- Catches the load of a care-bed actuator if the thread of its plastic drive nut strips. It must then hold and allow lowering; lifting may cease.
- Runs on a steel Tr14x3 screw and carries no load in normal use.
- Sits in a round pocket in the drive nut's rear end, 21.4 mm in diameter and 12 mm deep. The pocket's flat floor surrounds a 14.8 mm opening. The drive nut does not turn, and in normal use it must take this part along without locking it against rotation.
- Datum: the drive nut's rear face. The part ends level with it, because a 16 mm shoulder on the screw meets it there if the rear limit switch fails.
- Load after stripping: 8,000 N, pressing the pocket's floor rearward onto the part.
- Greased, −26 to +65 °C.
- 20,000 a year.

The catch has to outlast a stripped plastic thread, so it is C45 steel, turned and blackened.

- **Length 11 mm:** this leaves 1 mm to the pocket's floor, so the nut stays unloaded. Between the chamfers there are 2.4 full turns, which press at 8,000 / (2.4 × 59 mm²) = 57 MPa.
- **Wide thread groove:** about 0.5 mm of axial play on the screw keeps it from sharing load with the drive nut.
- **O-ring groove:** 19 mm in diameter and 2 mm wide, for 1.5 mm cord. The pocket squeezes the cord to 1.2 mm, and its friction alone takes the nut along.
- **After stripping:** friction on the front face holds about 8,000 N × 0.1 × 8.9 mm = 7 N m. Lowering needs less, so the nut stands still and the load comes down under control. Lifting needs about 9 N m, so the nut turns with the screw and the actuator no longer lifts.

CAD program (build123d, mm):

```python
"""Safety nut. Only an O-ring's friction takes it along. Once the load lies on it, it holds and lowers, but turns with the screw instead of lifting."""

from math import radians, tan
from build123d import *

THREAD_SINK = 1.9
SAFETY_D = 21.2
SAFETY_L = 11
CLUTCH_D = 19
LEAD = 3
NUT_MINOR = 11
NUT_MAJOR = 14.5
SAFETY_FLAT = 1.4  # a wider groove, so that the safety nut runs unloaded


def turned(*outline):
    """A body of revolution about Z from (diameter, z) corners."""
    with BuildPart() as body:
        with BuildSketch(Plane.XZ):
            Polygon(*[(d / 2, z) for d, z in outline], align=None)
        revolve(axis=Axis.Z)
    return body.part


def sleeve(bore, d, length):
    return turned((bore, 0), (d, 0), (d, length), (bore, length))


def shaft(outline, *grooves):
    """A solid round from (diameter, z) corners, with grooves (diameter, from, to)."""
    with BuildPart() as body:
        add(turned((0, outline[0][1]), *outline, (0, outline[-1][1])))
        add([Pos(Z=start) * sleeve(d, 2 * d, end - start) for d, start, end in grooves], mode=Mode.SUBTRACT)
    return body.part


def thread_grooves(floor_d, mouth_d, flat, angle, lead, start, turns):
    """The turns of a right-hand groove whose middle crosses +X at z = start."""
    wide = flat + abs(mouth_d - floor_d) * tan(radians(angle))
    corners = [(floor_d, -flat), (mouth_d, -wide), (mouth_d, wide), (floor_d, flat)]
    section = Face(Wire.make_polygon([(d / 2, 0, w / 2) for d, w in corners]))
    turn = Solid.sweep(section, Edge.make_helix(lead, lead, floor_d / 2), is_frenet=True)
    return [Pos(Z=start + k * lead) * turn for k in range(turns)]


def nut_thread(length, flat):
    return thread_grooves(NUT_MAJOR, NUT_MINOR - 0.5, flat, 15, LEAD, -LEAD, int(length / LEAD) + 3)


SAFETY_OUTLINE = [(SAFETY_D - 0.6, SAFETY_L), (SAFETY_D, SAFETY_L - 0.3), (SAFETY_D, 0)]
CLUTCH_GROOVE = (CLUTCH_D, SAFETY_L / 2 - 1, SAFETY_L / 2 + 1)

with BuildPart() as nut:
    add(shaft(SAFETY_OUTLINE, CLUTCH_GROOVE))
    Hole(NUT_MINOR / 2)
    chamfer(nut.edges().filter_by(GeomType.CIRCLE).group_by(SortBy.RADIUS)[0], THREAD_SINK)
    add(nut_thread(SAFETY_L, SAFETY_FLAT), mode=Mode.SUBTRACT)

result = nut.part
```
